When a spraying drone is folded for transport, each rear arm lies beside the frame. This holder on the rail catches its tube.

Datum: the rail's outer face at mid-height, in the holder's middle plane.
- The rail is 40 mm high. Its 2 mm wall takes screws only 15 mm above and below mid-height.
- The 40 mm tube ends with its axis 106 mm out and 60 mm up. It arrives moving inwards and 7° downwards.
- A glued rubber liner, 14 mm wide, holds the tube. Its outside is a half circle of 24.1 mm radius centred 108 mm out and 60 mm up, with straight sides running 20 mm on towards the open side.
- Farm tracks load it with about 130 N, mainly up and down.
- Sun, mist, 0 to 40 °C.
- 6,000 a year, for both sides of the aircraft.

This is a bracket that reaches over 100 mm out and carries little, so it should be a light, ribbed moulding. I choose PA6-GF30.

The strut is 14 mm thick, as wide as the liner. Both faces are cored to a 3 mm web with a rim of about 2.6 mm round it, an I-section that fills and cools evenly. The mould parts in the middle of the web, so the piece is symmetrical and fits either side.

The fork opens outwards and is tilted 7.4° to match the tube's path; a level mouth would make the tube rub on one lip. Its prongs are about 4 mm thick.

At the rail, 130 N × 108 mm is 14 N·m. A 4 mm foot, 38 mm long, spreads this over four tapping screws, 30 mm apart in height: about 235 N on each. The rubber's hold on the tube has to be tested.

The model, in FreeCAD:

```python
"""Upper clip."""

import math
import FreeCAD as App
import Part
from FreeCAD import Vector

HUB_XY = 636
ARM_ANGLE, ARM_L = 48, 588  # from x; stop face of the hinge to the rotor axis
RISE = 11
FOLD = 180 - ARM_ANGLE
DRAFT = 1
RAIL_Y = 154
RAIL_H = 40
TOP = RAIL_H / 2
CHAMBER_AT = 15
CLIP_X = 118
CLIP_T = 14
CLIP_SCREW = 13.5
JAW_R = 24.1
PIN_X = 16
PIN_Y = 32
X = Vector(1, 0, 0)
Z = Vector(0, 0, 1)
SIDES = (-1, 1)
CLEAR = {3: 3.4, 4: 4.5, 5: 5.5, 6: 6.6}


def outline(stops):
    """The edges of a closed outline, counterclockwise through points [p] and arcs [start, middle, end]."""
    edges = []
    for stop, after in zip(stops, stops[1:] + stops[:1]):
        if len(stop) == 3:
            edges.append(Part.Arc(*stop).toShape())
        if stop[-1].distanceToPoint(after[0]) > 1e-6:
            edges.append(Part.LineSegment(stop[-1], after[0]).toShape())
    return edges


def rounded(before, p, after, r):
    """The corner p between two neighbours, as a stop of an outline."""
    if not r:
        return [p]
    u, v = (before - p).normalize(), (after - p).normalize()
    middle = (u + v).normalize()
    cos = middle.dot(u)
    sin = math.sqrt(1 - cos * cos)
    return [p + u * (r * cos / sin), p + middle * (r / sin - r), p + v * (r * cos / sin)]


def inward(edge, u):
    t = edge.tangentAt(u)
    return Vector(-t.y, t.x, 0)


def shrunk(edges, by):
    """The outline with each edge moved inwards."""
    starts = []
    for before, e in zip(edges[-1:] + edges[:-1], edges):
        m, n = inward(before, before.LastParameter), inward(e, e.FirstParameter)
        starts.append(e.valueAt(e.FirstParameter) + (m + n) * (by / (1 + m.dot(n))))
    moved = []
    for e, a, b in zip(edges, starts, starts[1:] + starts[:1]):
        if isinstance(e.Curve, Part.Circle):
            u = (e.FirstParameter + e.LastParameter) / 2
            moved.append(Part.Arc(a, e.valueAt(u) + inward(e, u) * by, b).toShape())
        else:
            moved.append(Part.LineSegment(a, b).toShape())
    return moved


def prism(edges, z0, z1, draft):
    """The outline extruded from z0 to z1; it narrows towards z1."""
    narrow = shrunk(edges, abs(z1 - z0) * math.tan(math.radians(draft)))
    wide_end = Part.Wire(edges).translated(Vector(0, 0, z0))
    narrow_end = Part.Wire(narrow).translated(Vector(0, 0, z1))
    return Part.makeLoft([wide_end, narrow_end], True, True)


def polar(r, angle, z=0):
    return Vector(r * math.cos(math.radians(angle)), r * math.sin(math.radians(angle)), z)


def fork_place(lean):
    """The hinge's frame on a bulkhead's +y side."""
    return App.Placement(
        Vector(HUB_XY, HUB_XY, 0) - polar(ARM_L, ARM_ANGLE),
        App.Rotation(Z, ARM_ANGLE) * App.Rotation(X, lean),
    )


def jaw_place(lean):
    """Where a folded tube crosses its clip, in the clip's frame: x runs out from the rail and y up."""
    folded = fork_place(lean) * App.Placement(Vector(0, 0, 0), App.Rotation(Z, FOLD), Vector(PIN_X, PIN_Y, 0))
    way = folded.Rotation.multVec(X)
    at = folded.Base + way * ((-CLIP_X - folded.Base.x) / way.x)
    return App.Placement(Vector(at.y - RAIL_Y + 1.5, at.z, 0), App.Rotation(Z, 0.67 * lean))


def at_x(a, b, x):
    """The point at x on the line through a and b."""
    return a + (b - a) * ((x - a.x) / (b.x - a.x))


def web_tip(near, far, centre, jaw_r, r):
    """The rounded tip between a straight side and the jaw's rim, from the side to the rim."""
    along = (far - near).normalize()
    foot = near + along * (centre - near).dot(along)
    distance = (centre - foot).Length
    n = (centre - foot).normalize()
    c = foot + n * r + along * math.sqrt((jaw_r + r) ** 2 - (distance - r) ** 2)
    k = (centre - c).normalize()
    return [c - n * r, c + (k - n).normalize() * r, c + k * r]


def moulded_clip(lean):
    """A ribbed strut that ends in a fork."""
    jaw = jaw_place(lean)

    def on_jaw(x, y):
        return jaw.multVec(Vector(x, y, 0))

    corners = [
        (Vector(0, -TOP, 0), 0),
        (Vector(5, -TOP, 0), 0),
        (on_jaw(-2, -28.2), 12),
        (on_jaw(20, -27.8), 1),
        (on_jaw(20, 27.8), 1),
        (on_jaw(-20, 28.2), 12),
        (Vector(4, TOP + 3, 0), 3),
        (Vector(0, TOP, 0), 0),
    ]
    points = [p for p, r in corners]
    body = [
        rounded(points[i - 1], p, points[(i + 1) % len(points)], r)
        for i, (p, r) in enumerate(corners)
    ]
    # the jaw opens between the two tips of the fork
    body[4:4] = [
        [on_jaw(20, -JAW_R)],
        [on_jaw(0, -JAW_R), on_jaw(-JAW_R, 0), on_jaw(0, JAW_R)],
        [on_jaw(20, JAW_R)],
    ]

    # the web lies 2.6 inside the body's sides and the jaw
    q = [e.valueAt(e.FirstParameter) for e in shrunk(outline([[p] for p in points]), 2.6)]
    low, high = at_x(q[1], q[2], 4.2), at_x(q[6], q[7], 4.2)
    rim = JAW_R + 2.6
    low_tip = web_tip(q[2], q[1], jaw.Base, rim, 1)
    high_tip = web_tip(q[4], q[5], jaw.Base, rim, 1)[::-1]
    web = outline([
        rounded(high, low, q[2], 1),
        low_tip,
        [low_tip[-1], on_jaw(-rim, 0), high_tip[0]],
        high_tip,
        rounded(q[4], q[5], q[6], 12 - 2.6),
        rounded(q[5], q[6], high, 3 + 2.6),
        rounded(q[6], high, low, 1),
    ])

    y = TOP - 0.2
    rail = outline([[Vector(0, -y, 0)], [Vector(4, -y, 0)], [Vector(4, y, 0)], [Vector(0, y, 0)]])
    half = prism(outline(body), 0, CLIP_T / 2, 0.6).fuse(prism(rail, 0, 19, 0.6)).removeSplitter()
    pocket = prism(web, CLIP_T / 2, 1.5, DRAFT)
    pocket = pocket.makeFillet(0.7, [e for e in pocket.Edges if e.BoundBox.ZMax < 2])
    half = half.cut(pocket)
    return half.fuse(half.mirror(Vector(0, 0, 0), Z)).removeSplitter()


def clip_holes():
    return [
        Part.makeCylinder(CLEAR[4] / 2, 6, Vector(-1, v * CHAMBER_AT, u * CLIP_SCREW), X)
        for u in SIDES
        for v in SIDES
    ]


lean = RISE

result = moulded_clip(lean).cut(clip_holes())
Part.show(result)
```
